The rear box of a sand rover is 400 × 400 mm with 36 mm bevelled corners. Its wall comes in two halves; this is the left one, seen facing the centre joint. x runs outward from the middle plane, y from the wheel axis to the joint, z up from the ground.

- Closes the box from z 158 to 393, between y −150 and 250, out to x 200
- Wheel drive at y 0, z 200: 55 spigot, six M4 on a 70 circle, four M5 on 86 × 52
- Joint on the inner end at x 0, z 250: 62 opening, M8 on an 80 square, 6 mm dowels 86 apart
- Antenna bracket on the outer bevel: 12 cable hole at z 346, two 3.5 screws 28 apart at z 372
- Deck bars inside: M3 at z 390, ±22.5, ±67.5, ±112.5 from each side's middle
- Strap behind the outer seam: 3 mm rivets at x 6, z 250, 286 and 322; through it the navigation receiver, four M4 on 40 × 19 about x 0, z 210.5
- Backing plate behind the inner seam: M4 at x 154, z 212, 250 and 288, and at x 14 and 42, z 168; 3 mm rivets at x 6, z 325 and 365; 6.2 holes for the joint's dowels
- Inner frames carry the wheel's load
- Blown sand; two a year

The wall has to close the box and locate the drive, while frames behind it carry the load. The backing plate locates the joint: the 6 mm dowels pass the wall in 6.6 holes and sit in 6.2 holes there. Sheet of 1.5 mm is enough: 757 × 235 × 1.5 mm of aluminium weighs 0.72 kg before the holes.

I cut it flat by laser, with every hole in it, and fold it four times by 45° with an inner radius of 1.5. A wall in one piece would need eight bends and would close round the press tool. The half ends 0.2 mm short of the middle plane, which leaves a 0.4 seam to its partner. Strap and backing plate, bedded in sealant, cover it from behind against the sand.

Drive holes have normal clearance, 4.5 and 5.5 mm, as they lie on one flat face. Holes for the deck bars are 3.8 instead of 3.4, since bends on several sides add their errors there. Rivet holes for floor and frames are cut in the same pass, so nothing is drilled at assembly.

The part in CadQuery (millimetres):

```python
"""Rear left shell. Outward is -x here; y and z run as in the brief."""

import math
import cadquery as cq

BOX, BEVEL, WALL, BEND_R, SEAM = 400, 36, 1.5, 1.5, 0.4
AXLE_Z, Y_OUT, Z_FLOOR, Z_RIM = 200, -150, 158, 393
HALF, Y_MID, Y_IN = BOX / 2, Y_OUT + BOX / 2, Y_OUT + BOX
FLOOR_RIVET_Z, FLOOR_RIVET_X, FLOOR_RIVET_Y = 168, (22, 110, 152), (-100, -68, 70, 135, 200)
BAR_H = 6
BAR_SIDE_SCREWS = (-112.5, -67.5, -22.5, 22.5, 67.5, 112.5)
FRAME_ROWS, FRAME_PAIRS, FRAME_SINGLE = (-99, -82), (185, 232, 278, 372), 325
FRAME_RIVETS = [(y, z) for y in FRAME_ROWS for z in FRAME_PAIRS] + [(FRAME_ROWS[1], FRAME_SINGLE)]
STRAP_RIVETS = [(-6, z) for z in (250, 286, 322)]
RECEIVER_Z, RECEIVER_HOLES = 210.5, (40, 19)
TRAY_W = 113
TRAY_RIVET_Y = 35
TRAY_RIVET_Z = 262
BRACE_RIVET_Y = TRAY_W / 2 + 10
BRACE_END_Z = (185, 223.5, 262)
LENS_Z = 346
CORNER_SCREWS = 28
CORNER_SCREW_Z = 26
CASE_PCD = 70
BLOCK_HOLES = (86, 52)
SPIGOT_D = 55
PIVOT_Z = 250
BOLT_SQUARE = 80
JOINT_DOWELS = 86
JOINT_HOLE = 62
BACKING_POST_X = 154
BACKING_SCREWS = [(-BACKING_POST_X, PIVOT_Z + z) for z in (-38, 0, 38)]
FOOT_SCREWS = [(x, FLOOR_RIVET_Z) for x in (-42, -14)]
BACKING_RIVETS = [(-6, z) for z in (325, 365)]
SHEET_PLAY = 0.4  # where folded pieces meet, one of the two holes is so much wider
CLEAR = {2.5: 2.9, 3: 3.4, 4: 4.5, 5: 5.5, 6: 6.6, 8: 9}

# The walls; on each of them the local y is up.
OUTER_END = cq.Plane(origin=(0, Y_OUT, 0), xDir=(1, 0, 0), normal=(0, -1, 0))
INNER_END = cq.Plane(origin=(0, Y_IN, 0), xDir=(1, 0, 0), normal=(0, -1, 0))
SIDE = cq.Plane(origin=(-HALF, 0, 0), xDir=(0, 1, 0), normal=(1, 0, 0))
OUTER_BEVEL = cq.Plane(
    origin=(-(HALF - BEVEL / 2), Y_MID - (HALF - BEVEL / 2), 0), xDir=(1, -1, 0), normal=(-1, -1, 0)
)


def polar(r, angle):
    return r * math.cos(math.radians(angle)), r * math.sin(math.radians(angle))


def corners(size, centre=(0, 0)):
    return [(centre[0] + i * size[0] / 2, centre[1] + j * size[1] / 2) for i in (-1, 1) for j in (-1, 1)]


def half_box(inset, x_end, bend_r):
    """Half of a bevelled box, so far inside the outer faces, with its bends rounded."""
    flat = HALF - inset
    corner = HALF - BEVEL - inset * math.tan(math.radians(22.5))
    return (
        cq.Workplane("XY", origin=(0, Y_MID, Z_FLOOR))
        .polyline([
            (x_end, flat), (-corner, flat), (-flat, corner),
            (-flat, -corner), (-corner, -flat), (x_end, -flat),
        ])
        .close()
        .extrude(Z_RIM - Z_FLOOR)
        .edges("|Z and (not >X)")
        .fillet(bend_r)
    )


def holes(wall, d, points):
    return cq.Workplane(wall).pushPoints(points).circle(d / 2).extrude(2 * WALL, both=True)


def make_rear_left_shell():
    """Half of a box's wall, from the middle of one end to the middle of the other."""
    bar_z = Z_RIM - BAR_H / 2
    bar_ends = [(x, bar_z) for x in BAR_SIDE_SCREWS if x < 0]
    drilled = [
        # outer end
        (OUTER_END, 3.1, [(-x, FLOOR_RIVET_Z) for x in FLOOR_RIVET_X] + STRAP_RIVETS),
        (OUTER_END, CLEAR[3] + SHEET_PLAY, bar_ends),
        (OUTER_END, CLEAR[4] + SHEET_PLAY, corners(RECEIVER_HOLES, (0, RECEIVER_Z))[:2]),
        # inner end, with the joint
        (INNER_END, 3.1, [(-x, FLOOR_RIVET_Z) for x in FLOOR_RIVET_X[1:]] + BACKING_RIVETS),
        (INNER_END, CLEAR[3] + SHEET_PLAY, bar_ends),
        (INNER_END, CLEAR[4] + SHEET_PLAY, BACKING_SCREWS + FOOT_SCREWS),
        (INNER_END, CLEAR[8], corners((BOLT_SQUARE, BOLT_SQUARE), (0, PIVOT_Z))[:2]),
        (INNER_END, CLEAR[6], [(-JOINT_DOWELS / 2, PIVOT_Z)]),
        (INNER_END, JOINT_HOLE, [(0, PIVOT_Z)]),
        # side, with the drive
        (SIDE, 3.1, [(y, FLOOR_RIVET_Z) for y in FLOOR_RIVET_Y] + FRAME_RIVETS
         + [(BRACE_RIVET_Y, z) for z in BRACE_END_Z]),
        (SIDE, 4.1, [(e * TRAY_RIVET_Y, TRAY_RIVET_Z) for e in (1, -1)]),
        (SIDE, CLEAR[3] + SHEET_PLAY, [(Y_MID + y, bar_z) for y in BAR_SIDE_SCREWS]),
        (SIDE, CLEAR[4], [(y, AXLE_Z + z) for y, z in (polar(CASE_PCD / 2, 60 * k) for k in range(6))]),
        (SIDE, CLEAR[5], corners(BLOCK_HOLES, (0, AXLE_Z))),
        (SIDE, SPIGOT_D + 0.3, [(0, AXLE_Z)]),
        # outer bevel
        (OUTER_BEVEL, 4, [(e * CORNER_SCREWS / 2, LENS_Z + CORNER_SCREW_Z) for e in (1, -1)]),
        (OUTER_BEVEL, 12, [(0, LENS_Z)]),
    ]
    shell = half_box(0, -SEAM / 2, BEND_R + WALL).cut(half_box(WALL, 1, BEND_R))
    for wall, d, points in drilled:
        shell = shell.cut(holes(wall, d, points))
    return shell


result = make_rear_left_shell()
```
